When its air is off, a gripper's piston must stay parked at the rear of its cylinder, in any attitude. A ring magnet in the piston's back does this, and it needs something on the cylinder's floor to attract.

- Seat in the aluminium floor: 16 mm diameter, 0.3 mm deep. Its bottom is the datum.
- Ring magnet: neodymium, 15 x 8 x 3 mm, on the same axis. Parked, its face stands 2.3 mm from the datum; on landing it comes up to 0.15 mm nearer. It must never touch.
- The piston weighs 0.7 N; a hold of 5 N or more is wanted.
- A 1 mm air hole, centred 9.5 mm from the axis, must stay open.
- Greased, possibly damp air at 6 bar.
- 3,000 a year.

The part only has to close the magnet's field, so a plain disc of soft steel is enough. DC01 sheet is cheap and magnetically soft.

At 15.8 mm diameter it covers the whole 15 mm magnet, drops into its seat with 0.1 mm to spare all round, and stays 1.1 mm clear of the air hole. A thickness of 1.5 mm leaves 0.8 mm to the parked magnet and 0.65 mm as the piston lands. With 2 mm sheet only 0.15 mm would be left on landing. At 0.8 mm I estimate a hold of about 8 N, to be tested, against a weight of 0.7 N.

Laser cutting needs no tool for 3,000 discs. They are tumbled to take off the burr, so that they lie flat for bonding, and zinc plated against damp air.

The model, in OpenSCAD:

```openscad
// Latch plate.

$fn = 96;

plate_d = 15.8;
plate_t = 1.5;

cylinder(d = plate_d, h = plate_t);
```
